A hopper feeds loose, dry M6 x 20 screws to a lifter, and this piece is its floor and back. Measure from its lower edge, the lip, at the middle of the lifter's steps; "back" is away from the lifter.

- Store: 35 kg; allow 350 N. It must run to the lip unaided.
- Lifter: its lowest step lies 3.5 mm below the lip.
- End walls: inner faces 100 mm to one side and 270 to the other, rim 340 up.
- A deflector at 60 degrees starts 100 mm along the lip and rises to the far wall.
- Screws are poured in through an opening 54 to 212 mm back. Sound lining begins at 273.
- Emptying: a gate under the floor covers 170 mm across, 150 in the lowest 10, and 104 up the slope. Its runners hang on M4 studs, 92 mm to either side and 21, 131 and 241 up the slope.
- 150 a year.

Dry screws slide on stainless sheet from about 30 degrees. The floor rises 160 mm over 220, which is 36 degrees. The valley between it and the deflector is flatter than either, yet still falls at 34.

At 220 mm back the sheet turns upright and runs to the rim. That is 8 mm outside the pouring opening, so nothing falls behind the hopper. One 2 mm sheet of 304, laser cut and bent once, makes floor and back with no seam across the screws' way. It is welded between the end walls and passivated with them.

The outlet is 150 mm wide and reaches 94 mm up from the lip, so the gate overlaps it by 10 mm at the top. At the lip it is left open: a strip of floor there would hold back the last screws.

Six 4 mm holes take clinch studs for the runners. The studs are pressed in flush from above, so no head stands in the flow.

CAD program (CadQuery, mm):

```python
"""Hopper floor."""

from math import atan2, cos, sin
import cadquery as cq


def row(count, pitch):
    """Evenly spaced about zero."""
    return [(k - (count - 1) / 2) * pitch for k in range(count)]


STEP_W = 200
HOPPER_T, HOPPER_RUN, HOPPER_FRONT, HOPPER_KNEE, HOPPER_H = 2, 220, -270, 160, 340
DRAIN_L = 94
DRAIN_W = 150
GATE_X = (-164, -10)
GATE_TRAVEL = 88
RUNNER_X = (sum(GATE_X) - GATE_TRAVEL) / 2
RUNNER_STUD_X = row(3, 110)
RUNNER_STUD_Y = 92
STUD_D = 4

SLOPE = atan2(HOPPER_KNEE, HOPPER_RUN)
UNDER_X, UNDER_Z = -HOPPER_T * sin(SLOPE), -HOPPER_T * cos(SLOPE)
GATE_SEAT = cq.Plane(
    origin=(UNDER_X, 0, UNDER_Z),
    xDir=(cos(SLOPE), 0, -sin(SLOPE)),
    normal=(sin(SLOPE), 0, cos(SLOPE)),
)

# The bent sheet, with its inside and outside bend radii
knee = (-HOPPER_RUN, HOPPER_KNEE)
outer_knee = (-HOPPER_RUN - HOPPER_T, HOPPER_KNEE + UNDER_Z / (1 + sin(SLOPE)))
mid_y = (HOPPER_FRONT + STEP_W / 2) / 2

sheet = (
    cq.Workplane("XZ", origin=(0, HOPPER_FRONT, 0))
    .polyline([
        (0, 0),
        knee,
        (-HOPPER_RUN, HOPPER_H),
        (-HOPPER_RUN - HOPPER_T, HOPPER_H),
        outer_knee,
        (UNDER_X, UNDER_Z),
    ])
    .close()
    .extrude(-(STEP_W / 2 - HOPPER_FRONT))
    .edges(cq.selectors.NearestToPointSelector((knee[0], mid_y, knee[1])))
    .fillet(HOPPER_T)
    .edges(cq.selectors.NearestToPointSelector((outer_knee[0], mid_y, outer_knee[1])))
    .fillet(2 * HOPPER_T)
)

drain = (
    cq.Workplane(GATE_SEAT)
    .placeSketch(cq.Sketch().rect(2 * DRAIN_L, DRAIN_W).vertices().fillet(5))
    .extrude(HOPPER_T)
)

studs = (
    cq.Workplane(GATE_SEAT)
    .pushPoints([(RUNNER_X + x, y) for x in RUNNER_STUD_X for y in (-RUNNER_STUD_Y, RUNNER_STUD_Y)])
    .circle(STUD_D / 2)
    .extrude(HOPPER_T)
)

result = sheet.cut(drain).cut(studs)
```
